House a drone's motor controller, and join motor to arm. Datum: rotor axis and arm axis cross; x outward, z up.

- Arm tube: 30 mm, ending at x = -52; M3 set screw from above at x = -68. A 7 mm harness comes through it to the controller.
- Motor: 66 mm base on z = 10, with a 20 mm spigot down to z = 8 and, under it, a screw head that turns with the rotor and reaches z = 4.25. Four M3 screws on a 29 mm radius, at 45°, run in 5 mm sleeves from z = -9 to 10. Four cooling windows: 26 mm radius, 12 wide, 46° long, on the axes.
- Cooling plate below: 65 mm across, 2 thick, flat at x = 26.5, underside at z = -11. The controller on it is 48 mm across and reaches z = 3; its 11 mm phase socket stands 26 mm out, at 67°.
- Lamp holder, 5 × 11 mm, from below at x = 31.5.
- Folded, other parts pass at z = -30.

Lift 70 N, torque 2.2 N m, rain. 320 a year.

Clamp, controller bay and air paths in one hollow piece suit printing in PA12, and 320 a year don't pay for a mould with this many undercuts.

The drum is 84 mm across with 2 mm walls, which leaves 16 mm round the controller for leads. Its deck repeats the motor's windows. Eleven slots, 1.8 mm high, at the bay's floor let air and water out. But the cooling plate's top lies 2 mm below that floor, so with the slots alone up to 2 mm of rain would stand on it, round the controller. A notch 6 mm wide therefore runs through floor and rim on the arm's side, to x = -34.5. The plate ends at x = -32.5, so water runs over its edge and falls through a gap of 2 × 6 mm. The arm rises 2° outward, which makes that side the low one.

Four 8 mm pillars hold the sleeves. Screw force then runs through metal, and the nylon can't creep under it. The cooling plate sits in a 2 mm recess and closes the bay.

The clamp grips 34 mm of tube. A 2.5 mm slit runs down through its keel, where two M3 screws at x = -76 and -60 close it; recesses take nuts and washers, which spread the load on the nylon. The keel ends at z = -24. A 4 mm hole above takes the set screw's insert.

Hollow wings widen the neck between clamp and drum against the motor's torque.

The part in FreeCAD (millimetres):

```python
"""Motor pod."""

import math
import FreeCAD as App
import Part
from FreeCAD import Vector

M3_CLEAR = 3.4
GLUE_GAP, PRINT_GAP, LEAD_IN = 0.1, 0.3, 0.3  # play of the clamped tube, and of the other parts that fit in; lead-in
TUBE_D = 30
POD_D, POD_TOP, POD_BOTTOM, POD_BAND, POD_FOOT_D = 84, 10, -11, (-4.5, 6), 71
POD_WALL, POD_BOSS_D, SLEEVE_D, POD_MOUTH_D, POD_THROAT = 2, 8, 5, 58, (32, 13)
CLAMP_D, CLAMP_X, TUBE_STOP, CLAMP_SLIT = 36, -86, -52, 2.5
KEEL_Z, KEEL_W, CLAMP_SCREW_X, CLAMP_SCREW_Z, CLAMP_SEAT = -24, 16, (-76, -60), -19.3, 6
CLAMP_WASHER, SET_SCREW_X = (7, 3.2, 0.5), -68  # the set screw clocks the pod and keeps it on the tube
WING, WING_PANEL = [(-63, 20), (-26, 32)], (16, 7, 0.4)
WING_ROOM = [(TUBE_STOP + 2, 22), (-28, 28)]
VENTS, VENT_ANGLE, VENT_Z, VENT_H = 16, 18, -7, 1.8
SINK_D, SINK_T, SINK_FLAT, MOTOR_SCREW_R = 65, 2, 26.5, 29
DRAIN_X, DRAIN_L, DRAIN_W = -34.5, 6.5, 6  # notch that reaches 2 past the cooling plate's edge
PHASE_SOCKET_D = 11
LIGHT_X = 31.5
LIGHT = (3, 9, 4)
SPIGOT_D = 20
BASE_WINDOW_R, BASE_WINDOW_W, BASE_WINDOW_ARC = 26, 12, 46

ORIGIN, X, Y, Z = Vector(0, 0, 0), Vector(1, 0, 0), Vector(0, 1, 0), Vector(0, 0, 1)


def sin(degrees):
    return math.sin(math.radians(degrees))


def cos(degrees):
    return math.cos(math.radians(degrees))


def polar(r, degrees, about=(0, 0)):
    return about[0] + r * cos(degrees), about[1] + r * sin(degrees)


def bearing_of(a, b):
    return math.degrees(math.atan2(b[1] - a[1], b[0] - a[0]))


MOTOR_SCREWS = [polar(MOTOR_SCREW_R, 45 + 90 * k) for k in range(4)]
PHASE_AT = polar(BASE_WINDOW_R, 90 - BASE_WINDOW_ARC / 2)  # in the round end of a window


def polygon(points):
    return Part.Face(Part.makePolygon(points + points[:1]))


def half_section(*points):
    """Half of a round piece's section, as (radius, height)."""
    return polygon([Vector(-radius, 0, height) for radius, height in points])


def kidney(r, width, arc, z):
    a, w = arc / 2, width / 2
    start, end = polar(r, -a), polar(r, a)

    def edge(*points):
        return Part.Arc(*[Vector(x, y, z) for x, y in points]).toShape()

    return Part.Face(Part.Wire([
        edge(polar(r + w, -a), (r + w, 0), polar(r + w, a)),
        edge(polar(r + w, a), polar(w, a + 90, end), polar(r - w, a)),
        edge(polar(r - w, a), (r - w, 0), polar(r - w, -a)),
        edge(polar(r - w, -a), polar(w, -a - 90, start), polar(r + w, -a)),
    ]))


def tangent_point(p, centre, r, side):
    """Where a line from p touches a circle."""
    return polar(r, bearing_of(centre, p) + side * math.degrees(math.acos(r / math.dist(p, centre))), centre)


def cooling_windows(z, height):
    """In the pod's deck and the motor's base alike; the phase plug stands in one."""
    window = kidney(BASE_WINDOW_R, BASE_WINDOW_W, BASE_WINDOW_ARC, z).extrude(Z * height)
    return [window.rotated(ORIGIN, Z, 90 * k) for k in range(4)]


def sink_outline(z, play=0.0):
    radius, flat = SINK_D / 2 + play, SINK_FLAT + play
    y = math.sqrt(radius ** 2 - flat ** 2)
    a, b = Vector(flat, y, z), Vector(flat, -y, z)
    return Part.Face(Part.Wire([Part.Arc(a, Vector(-radius, 0, z), b).toShape(), Part.LineSegment(b, a).toShape()]))


def wing_outline(points, z):
    return polygon([Vector(x, -y, z) for x, y in points] + [Vector(x, y, z) for x, y in points[::-1]])


def rounded_rectangle(x, width, height, radius):
    """Wire across the tube's axis."""
    dy, dz = width / 2 - radius, height / 2 - radius
    corners = []
    for k, centre in enumerate([(dy, dz), (-dy, dz), (-dy, -dz), (dy, -dz)]):
        corners.append([Vector(x, *polar(radius, 90 * k + a, centre)) for a in (0, 45, 90)])
    edges = []
    for k in range(4):
        edges.append(Part.Arc(*corners[k]).toShape())
        edges.append(Part.LineSegment(corners[k][2], corners[(k + 1) % 4][0]).toShape())
    return Part.Wire(edges)


r, (low, high), foot = POD_D / 2, POD_BAND, POD_FOOT_D / 2
seat, floor, roof = POD_BOTTOM + SINK_T, POD_BOTTOM + SINK_T + POD_WALL, POD_TOP - POD_WALL

# clamp
left, right = (-KEEL_W / 2, KEEL_Z), (KEEL_W / 2, KEEL_Z)
a, b, c, d = [Vector(CLAMP_X, *p) for p in (
    left, right, tangent_point(right, (0, 0), CLAMP_D / 2, 1), tangent_point(left, (0, 0), CLAMP_D / 2, -1))]
clamp = Part.Face(Part.Wire([
    Part.LineSegment(a, b).toShape(),
    Part.LineSegment(b, c).toShape(),
    Part.Arc(c, Vector(CLAMP_X, 0, CLAMP_D / 2), d).toShape(),
    Part.LineSegment(d, a).toShape(),
]))
pod = clamp.extrude(X * (-CLAMP_X - 30))
pod = pod.makeFillet(2, [e for e in pod.Edges if abs(e.CenterOfMass.z - KEEL_Z) < 0.001 and abs(e.CenterOfMass.y) > 1])
pod = pod.makeChamfer(0.8, [e for e in pod.Edges if abs(e.CenterOfMass.x - CLAMP_X) < 0.001])
side_view = polygon([Vector(x, -CLAMP_D, z) for x, z in (
    (CLAMP_X, KEEL_Z - 1), (TUBE_STOP - 3, KEEL_Z - 1), (-36, POD_BOTTOM + 2), (-30, POD_BOTTOM + 2),
    (-30, POD_TOP), (-38, POD_TOP), (TUBE_STOP + 1, CLAMP_D / 2 + 1), (CLAMP_X, CLAMP_D / 2 + 1))])
pod = pod.common(side_view.extrude(Y * (2 * CLAMP_D)))

# wings
pod = pod.fuse(wing_outline(WING, low + 1).extrude(Z * (high - low - 1.5))).removeSplitter()
for side in (-1, 1):
    (x0, y0), (x1, y1) = WING
    panel = Part.makeBox(WING_PANEL[0], 2 * WING_PANEL[2], WING_PANEL[1], Vector(-WING_PANEL[0] / 2, -WING_PANEL[2], -WING_PANEL[1] / 2))
    panel = panel.rotated(ORIGIN, Z, side * bearing_of(*WING))
    pod = pod.cut(panel.translated(Vector(x0 + 0.65 * (x1 - x0), side * (y0 + 0.65 * (y1 - y0)), (low + high) / 2)))

body = half_section((0, POD_BOTTOM), (foot, POD_BOTTOM), (r, low), (r, high), (r - POD_TOP + high, POD_TOP), (0, POD_TOP))
pod = pod.fuse(body.revolve(ORIGIN, Z, 360)).removeSplitter()
# room for the speed controller
room = half_section((0, floor), (foot + 1.5, floor), (r - POD_WALL, low + 1), (r - POD_WALL, high - 1), (r - POD_WALL - 3, roof), (0, roof))
pod = pod.cut(room.revolve(ORIGIN, Z, 360))
mouth = Part.makeCylinder(POD_MOUTH_D / 2, POD_WALL, Vector(0, 0, seat)).common(sink_outline(seat).extrude(Z * POD_WALL))
pod = pod.cut(mouth)
pod = pod.cut(Part.makeCylinder(PHASE_SOCKET_D / 2 + PRINT_GAP, POD_WALL, Vector(*PHASE_AT, seat)))
pod = pod.cut(wing_outline(WING_ROOM, low + 1 + POD_WALL).extrude(Z * (high - low - 1.5 - 2 * POD_WALL)))

# pillars for the metal sleeves that the motor's screws bear on
pod = pod.fuse([Part.makeCylinder(POD_BOSS_D / 2, roof - seat, Vector(*p, seat)) for p in MOTOR_SCREWS]).removeSplitter()
pod = pod.cut([Part.makeCylinder((SLEEVE_D + PRINT_GAP) / 2, POD_TOP - seat, Vector(*p, seat)) for p in MOTOR_SCREWS])
pod = pod.cut(sink_outline(POD_BOTTOM, PRINT_GAP).extrude(Z * SINK_T))
light_l, light_w = LIGHT[0] + 2 + PRINT_GAP, LIGHT[1] + 2 + PRINT_GAP
pod = pod.cut(Part.makeBox(light_l, light_w, floor - POD_BOTTOM + 1, Vector(LIGHT_X - light_l / 2, -light_w / 2, POD_BOTTOM)))
# drains the cooling plate's top, on the low side
pod = pod.cut(Part.makeBox(DRAIN_L, DRAIN_W, floor - POD_BOTTOM + 1, Vector(DRAIN_X, -DRAIN_W / 2, POD_BOTTOM)))
pod = pod.cut([Part.makeCylinder((SPIGOT_D + PRINT_GAP) / 2, POD_WALL, Vector(0, 0, roof))] + cooling_windows(roof, POD_WALL))
# vents and drains round the lower rim
vent = kidney(r - 2.5, 6, VENT_ANGLE - 8, VENT_Z - VENT_H / 2).extrude(Z * VENT_H)
pod = pod.cut([vent.rotated(ORIGIN, Z, k * 360 / VENTS) for k in range(-5, 6)])

# tube
bore = (TUBE_D + GLUE_GAP) / 2
pod = pod.cut(Part.makeCylinder(bore, TUBE_STOP - CLAMP_X, Vector(TUBE_STOP, 0, 0), -X))
pod = pod.cut(Part.makeCone(bore, bore + 2 * LEAD_IN, 2 * LEAD_IN, Vector(CLAMP_X + 2 * LEAD_IN, 0, 0), -X))
pod = pod.cut(Part.makeCylinder(2, CLAMP_D, Vector(SET_SCREW_X, 0, 0)))
pod = pod.cut(Part.makeBox(-CLAMP_X, CLAMP_SLIT, 1 - KEEL_Z, Vector(CLAMP_X - r, -CLAMP_SLIT / 2, KEEL_Z - 1)))
throat = Part.makeLoft([
    rounded_rectangle(TUBE_STOP, TUBE_D - 3, TUBE_D - 3, TUBE_D / 2 - 2),
    rounded_rectangle(5 - r, *POD_THROAT, 4),
], True, False)
pod = pod.cut(throat)

# clamp screws, with seats for their nuts and washers
for x in CLAMP_SCREW_X:
    pod = pod.cut(Part.makeCylinder(M3_CLEAR / 2, 2 * CLAMP_D, Vector(x, -CLAMP_D, CLAMP_SCREW_Z), Y))
    corners = [polar((5.5 + PRINT_GAP) / 2 / cos(30), 30 + 60 * k, (x, CLAMP_SCREW_Z)) for k in range(6)]
    pod = pod.cut(polygon([Vector(px, -CLAMP_SEAT, pz) for px, pz in corners]).extrude(Y * -10))
    pod = pod.cut(Part.makeCylinder((CLAMP_WASHER[0] + PRINT_GAP) / 2, 10, Vector(x, CLAMP_SEAT - CLAMP_WASHER[2], CLAMP_SCREW_Z), Y))

result = pod.removeSplitter()
Part.show(result)
```
